This panel closes the front of a crewed submersible's after sphere, 650 mm in outside radius, under 1 MPa of sea pressure. Taking the sphere's centre as datum and the panel's axis as pointing forward, its four edges meet neighbouring panels on planes 45° from that axis. A tunnel of 660 mm outside diameter enters along the axis. Two round window seats, 490 mm in outside diameter, point 57° to port and starboard in the level plane, so each straddles a seam. One is needed a year, together with eleven other panels of the same radius and outline.

The plate has to carry 1 MPa and leave sound weld edges round three large openings. At 12.7 mm, S355 sees 1 × 650 / (2 × 12.7) = 26 MPa of membrane stress, which leaves room for the concentration at the holes.

All twelve panels share a radius and an outline, so one press die forms them and only the trimming differs. This one gets a 660.2 mm hole for the tunnel and a notch in each side for a window seat. The notches are trimmed parallel to the panel's axis. Against the slanted seat, that straight cut opens a groove for the weld. The tunnel's hole is cut parallel to the tunnel's wall, which by itself gives no groove, and a weld would not reach through its 14.8 mm deep edge. The hole's outer rim therefore has a 45° bevel, which takes 11.8 mm of that depth and leaves a 3 mm land.

About 35 mm of plate remains between the tunnel hole and each notch, and the bevel narrows it to about 27 mm at the outer face until the weld fills it. It is the panel's weakest place and relies on the welded-in seats and tunnel for support. The seam edges have a double V, 2.7 mm deep outside and 7 mm inside, with a 3 mm land and a 0.14 mm root gap.

The part in build123d (millimetres):

```python
"""Aft front panel, drawn about the sphere's centre: +z points forward, +x to port and +y up."""

import math
from build123d import *

def sin(degrees):
    return math.sin(math.radians(degrees))


def cos(degrees):
    return math.cos(math.radians(degrees))


def polar(r, degrees, about=(0, 0)):
    return about[0] + r * cos(degrees), about[1] + r * sin(degrees)


def leg(hypotenuse, other):
    return math.sqrt(hypotenuse ** 2 - other ** 2)


GAP = 0.2  # root gap of a fitted weld
T_PLATE = 12.7
HULL_R = 650
BOW_Y = 630
HULL_T = T_PLATE
SEAM_BEVEL = (2.7, 7)  # depth of the double V outside and inside, which leaves a 3 mm land
TUNNEL_D = 660
TUNNEL_LAND = 3  # left at the inner rim of the tunnel's hole by the 45 degree bevel for its weld
SIDE_WINDOW_ANGLE = 57  # off the bow
WINDOW_D = 490
PIVOT_Y, SLEEVE_D = 275, 76  # for the hole in the bow side panels, not in this one
PENETRATOR_Y = 800
PENETRATOR_D = 190
COAMING_D = 490
NECK_ANGLE = 34
NECK_D = 496


class Via(tuple):
    """A point on the arc between its two neighbours in an outline."""


def outline(*corners):
    """A face through corners (x, y); a third number rounds that corner or, if negative, chamfers it."""
    points = []
    for k, corner in enumerate(corners):
        if len(corner) == 2:
            points.append(corner)
            continue
        here, size = Vector(*corner[:2]), corner[2]
        back, on = [(Vector(*corners[i % len(corners)][:2]) - here).normalized() for i in (k - 1, k + 1)]
        half = back.get_angle(on) / 2
        run = -size if size < 0 else size * cos(half) / sin(half)
        crown = [Via(here + (back + on).normalized() * (size / sin(half) - size))] if size > 0 else []
        points += [tuple(here + back * run), *crown, tuple(here + on * run)]
    edges = []
    for k, start in enumerate(points):
        following, after = points[(k + 1) % len(points)], points[(k + 2) % len(points)]
        if isinstance(following, Via):
            edges.append(Edge.make_three_point_arc(start, tuple(following), after))
        elif not isinstance(start, Via):
            edges.append(Edge.make_line(start, following))
    face = Face(Wire(edges))
    return face if face.normal_at().Z > 0 else -face


def through(d, *spots):
    """Holes along z through the whole piece."""
    with Locations(*spots):
        Hole(d / 2)


PANEL_HOLES = {  # diameter, x
    "bow front": (WINDOW_D, 0), "bow top": (COAMING_D, 0), "bow rear": (TUNNEL_D, 0), "aft front": (TUNNEL_D, 0),
    "bow side": (SLEEVE_D, PIVOT_Y - BOW_Y), "bow bottom": (PENETRATOR_D, PENETRATOR_Y - BOW_Y),
}
PANEL_NOTCHES = {  # seats that straddle a seam: diameter, lean off the panel's pole, which way
    "aft front": [(WINDOW_D, SIDE_WINDOW_ANGLE, 0), (WINDOW_D, SIDE_WINDOW_ANGLE, 180)], "aft side": [(WINDOW_D, 90 - SIDE_WINDOW_ANGLE, 180)],
    "aft top": [(NECK_D, NECK_ANGLE, 0)], "aft rear": [(NECK_D, 90 - NECK_ANGLE, 90)],
}
name = "aft front"

with BuildPart() as piece:
    Sphere(HULL_R, rotation=(0, 90, 0))
    Sphere(HULL_R - HULL_T, rotation=(0, 90, 0), mode=Mode.SUBTRACT)
    for plane in (Plane.XZ, Plane.YZ):
        extrude(plane * outline((0, GAP / 2), (HULL_R, HULL_R + GAP / 2), (-HULL_R, HULL_R + GAP / 2)), HULL_R, both=True, mode=Mode.INTERSECT)
    outer, inner = HULL_R - SEAM_BEVEL[0], HULL_R - HULL_T + SEAM_BEVEL[1]
    for turn, plane in ((0, Plane.XZ), (90, Plane.YZ)):
        with BuildSketch():
            Ellipse(outer, outer * cos(45), rotation=turn)
        extrude(amount=HULL_R, mode=Mode.INTERSECT)
        with BuildSketch(plane):
            Ellipse(inner, inner * cos(45))
        extrude(amount=HULL_R, both=True, mode=Mode.SUBTRACT)
    if name in PANEL_HOLES:
        d, x = PANEL_HOLES[name]
        through(d + GAP, (x, 0))
        r = (d + GAP) / 2
        start = r - TUNNEL_LAND  # so the cone meets the hole's wall one land above the inner rim
        with Locations((x, 0, leg(HULL_R - HULL_T, r))):
            Cone(start, start + 2 * HULL_T, 2 * HULL_T, align=(Align.CENTER, Align.CENTER, Align.MIN), mode=Mode.SUBTRACT)
    for d, lean, way in PANEL_NOTCHES.get(name, ()):
        r = (d + GAP) / 2
        with BuildSketch():
            with Locations(*(polar(leg(face, r) * sin(lean), way) for face in (HULL_R - HULL_T, HULL_R))):
                Ellipse(r * cos(lean), r, rotation=way + 180)
        extrude(amount=HULL_R, mode=Mode.SUBTRACT)

result = piece.part
```
